Two of these sliding contacts feed a small motor's commutator, 3 mm in diameter, at up to 22,000 rpm and 0.77 A, so 2,000,000 are needed a year. Taking the commutator's axis as datum, each is riveted to a terminal face 3.65 mm to one side, on two 0.4 mm pegs at 0.45 mm above and below the axis, and touches the commutator's top, on a bare track 1.47 mm wide. It must press with 0.05 to 0.1 N, keep contact when the surface runs out slightly, and still conduct after a year in storage.

Spring and conductor are one leaf of phosphor bronze, 0.08 mm thick and 1.05 mm wide, stamped and bent once. The contact face is clad with a silver alloy, because at such a light force an oxide film could stop the current.

The leaf reaches about 3.6 mm from foot to contact. Its stiffness is 3 x 110,000 x 0.000045 / 3.6³ = 0.32 N/mm, so 0.25 mm of deflection gives 0.08 N. Before fitting, the leaf is bent 4 degrees inward to provide that; the shape here is the working one.

Two slots, 1.5 mm deep, split the end into three fingers of 0.25 mm. If one finger bounces, the others still carry current. The end runs 0.7 mm past the contact line. The foot is 2.5 mm long, with two 0.43 mm holes that stop it turning on its pegs.

CAD program (build123d, mm):

```python
"""Brush. A forked leaf, drawn about the commutator's axis: the foot lies on the terminal, the fingers on the commutator."""

from build123d import *

PLAY = 0.03  # slip fit: added to a peg's diameter for its hole
CAN_L = 14.1
TERMINAL_X = 3.8
TERMINAL_T = 0.3
PEG_D = 0.4
PEG_PITCH = 0.9
COIL_END = 1.05
INSULATOR_T = 0.6
SLEEVE_PROUD = 0.25  # length of the rotor insulator's sleeve beyond the coils
INSULATOR_L = INSULATOR_T + COIL_END + SLEEVE_PROUD
HUB_D = 2.6
HUB_FLANGE_T = 0.7
SEGMENT_T = 0.2
SEGMENT_L = 2.3
COMMUTATOR_D = HUB_D + 2 * SEGMENT_T
RING_T = 0.4
BRUSH_T = 0.08
BRUSH_R = 0.3
BRUSH_FOOT = 2.5
BRUSH_OVER = 0.7
FINGERS, FINGER_W, FINGER_GAP, FINGER_L = 3, 0.25, 0.15, 1.5
BRUSH_W = FINGERS * FINGER_W + (FINGERS - 1) * FINGER_GAP
STACK_Z = -9.0
HUB_Z = STACK_Z - INSULATOR_L
TANG_Z = HUB_Z - HUB_FLANGE_T + SEGMENT_T
RING_Z = TANG_Z - 2 * SEGMENT_T - PLAY
BRUSH_Z = (RING_Z - RING_T + TANG_Z - SEGMENT_L - BRUSH_W) / 2  # amid the bare length of the segments
PEGS = [(side * PEG_PITCH / 2, CAN_L + BRUSH_Z + BRUSH_W / 2) for side in (1, -1)]

foot_x, leaf_y = TERMINAL_X - TERMINAL_T / 2, COMMUTATOR_D / 2 + BRUSH_T
with BuildPart() as brush:
    with BuildSketch() as section:
        Polygon((-BRUSH_OVER, leaf_y), (-BRUSH_OVER, leaf_y - BRUSH_T), (foot_x - BRUSH_T, leaf_y - BRUSH_T), (foot_x - BRUSH_T, leaf_y - BRUSH_FOOT),
                (foot_x, leaf_y - BRUSH_FOOT), (foot_x, leaf_y), align=None)
        fillet(section.vertices().sort_by_distance((foot_x, leaf_y, 0))[0], BRUSH_R + BRUSH_T)
        fillet(section.vertices().sort_by_distance((foot_x - BRUSH_T, leaf_y - BRUSH_T, 0))[0], BRUSH_R)
    extrude(amount=BRUSH_W)
    with BuildSketch(Plane.XZ), Locations((-BRUSH_OVER, BRUSH_W / 2)), GridLocations(0, FINGER_W + FINGER_GAP, 1, FINGERS - 1):
        SlotOverall(2 * FINGER_L, FINGER_GAP)
    extrude(amount=-COMMUTATOR_D, mode=Mode.SUBTRACT)
    with BuildSketch(Plane.YZ.offset(foot_x)), Locations(*[(x, BRUSH_W / 2) for x, _ in PEGS]):
        Circle((PEG_D + PLAY) / 2)
    extrude(amount=-BRUSH_T, mode=Mode.SUBTRACT)

result = brush.part
```
